- Holds the tether of an underwater vehicle, so that hauling never pulls on its plug.
- Tether: 6 mm, never bent tighter than 20 mm radius. Haul: 240 N.
- It hangs on a D-shackle: 5 mm pin, jaw 10 mm wide, 14 mm free between the pin's axis and the eye that the shackle hangs on.
- The tether must leave in line with the pin, so the thimble does not cock when hauled.
- The tether's slack end is held by cable ties 3.6 mm wide, rated 180 N.
- Fresh and brackish water, and drops on concrete.
- 20 a year.

Friction can do the holding. Three turns round a drum, at a friction of 0.15, leave 240 × e^(−0.15 × 6π) = 14 N for the ties. The drum is 44 mm across, so the tether's centre bends at 25 mm radius.

The drum's centre stands 25 mm to one side of the pin. The tether therefore leaves on a line through the pin's axis, whichever way the thimble swings.

Drum, rims, lug and six tunnels for the three ties, two through the drum's wall for each, make one piece in printed PA12. Machining the curved tunnels would be awkward, and 20 a year don't pay for a mould. The drum is a 4 mm wall, open in the middle, between rims 62 mm across.

The lug is 9 mm thick for the 10 mm jaw, with an 8 mm radius round a 5.5 mm hole. The first turn lies about 9.5 mm to one side of it. In the worst case that bends the lug with 2.3 N·m, 16 MPa at the hole, so a pull test comes first.

The model, in FreeCAD:

```python
"""Thimble. Swings on a shackle whose pin lies on the line by which the tether leaves the drum, so the tether runs straight whichever way it is hauled."""

import math
import FreeCAD as App
import Part
from FreeCAD import Vector

M5_CLEAR = 5.5
TETHER_D, TIE_T, TIE_W = 6, 1.2, 3.6
WRAP_R, WRAP_TURNS, DRUM_WALL, THIMBLE_RIM = 25, 3, 4, (31, 3)  # the tether's turns on the thimble leave 14 N of 240 to the ties
LUG_T, LUG_R, LUG_REACH, WRAP_PLAY = 9, 8, 40, 2
Z = Vector(0, 0, 1)


def polar(radius, degrees, centre=Vector(0, 0, 0)):
    return centre + Vector(radius * math.cos(math.radians(degrees)), radius * math.sin(math.radians(degrees)), 0)


def rounded_block(width, depth, height, radius):
    """Centred on the origin, with its edges along y rounded."""
    block = Part.makeBox(width, depth, height, Vector(-width / 2, -depth / 2, -height / 2))
    return block.makeFillet(radius, [e for e in block.Edges if e.BoundBox.YLength > depth / 2])


DRUM, WRAP_START = Vector(LUG_REACH, WRAP_R, 0), LUG_T / 2 + WRAP_PLAY + TETHER_D / 2  # in the thimble: the shackle's pin along z, the tether leaving along x
TIES = [
    App.Placement(DRUM, App.Rotation(Z, -90 - turn))
    * App.Placement(Vector(WRAP_R - DRUM_WALL / 2, 0, WRAP_START + TETHER_D * ((WRAP_TURNS - 1) / 2 + turn / 360)), App.Rotation())
    for turn in (45, 180, 315)
]


def make_cable_tie(grow=0.0):
    """Round the tether's turns, and through the thimble's drum."""
    thick, wide = DRUM_WALL + TETHER_D, WRAP_TURNS * TETHER_D
    depth = TIE_W + 2 * grow
    outer = rounded_block(thick + 2 * (TIE_T + grow), depth, wide + 2 * (TIE_T + grow), 2.8 + TIE_T + grow)
    return outer.cut(rounded_block(thick, depth + 2, wide, 2.8))


tunnel, (rim, rim_t), drum_r = make_cable_tie(0.4), THIMBLE_RIM, WRAP_R - TETHER_D / 2
end = WRAP_START + (WRAP_TURNS + 0.5) * TETHER_D + WRAP_PLAY

# lug and lower rim: two arcs joined by their common tangents
toward, spread = math.degrees(math.atan2(WRAP_R, LUG_REACH)), math.degrees(math.acos((LUG_R - rim) / DRUM.Length))
lug_a, lug_b = polar(LUG_R, toward + spread), polar(LUG_R, toward - spread)
rim_a, rim_b = polar(rim, toward + spread, DRUM), polar(rim, toward - spread, DRUM)
outline = Part.Wire([
    Part.Arc(lug_a, polar(LUG_R, toward + 180), lug_b).toShape(),
    Part.LineSegment(lug_b, rim_b).toShape(),
    Part.Arc(rim_b, polar(rim, toward, DRUM), rim_a).toShape(),
    Part.LineSegment(rim_a, lug_a).toShape(),
])
plate = Part.Face(outline).extrude(Vector(0, 0, LUG_T))
plate.translate(Vector(0, 0, -LUG_T / 2))

drum = Part.makeCylinder(drum_r, end, DRUM)
upper_rim = Part.makeCylinder(rim, rim_t, DRUM + Vector(0, 0, end))
upper_rim = upper_rim.makeFillet(1, [e for e in upper_rim.Edges if isinstance(e.Curve, Part.Circle)])
thimble = plate.multiFuse([drum, upper_rim]).removeSplitter()

pin_hole = Part.makeCylinder(M5_CLEAR / 2, LUG_T + 2, Vector(0, 0, -LUG_T / 2 - 1))
bore = Part.makeCylinder(drum_r - DRUM_WALL, LUG_T / 2 + end + rim_t + 2, DRUM + Vector(0, 0, -LUG_T / 2 - 1))
thimble = thimble.cut(pin_hole).cut(bore)

for tie in TIES:
    thimble = thimble.cut(tunnel.transformed(tie.toMatrix()))

result = thimble.removeSplitter()
Part.show(result)
```
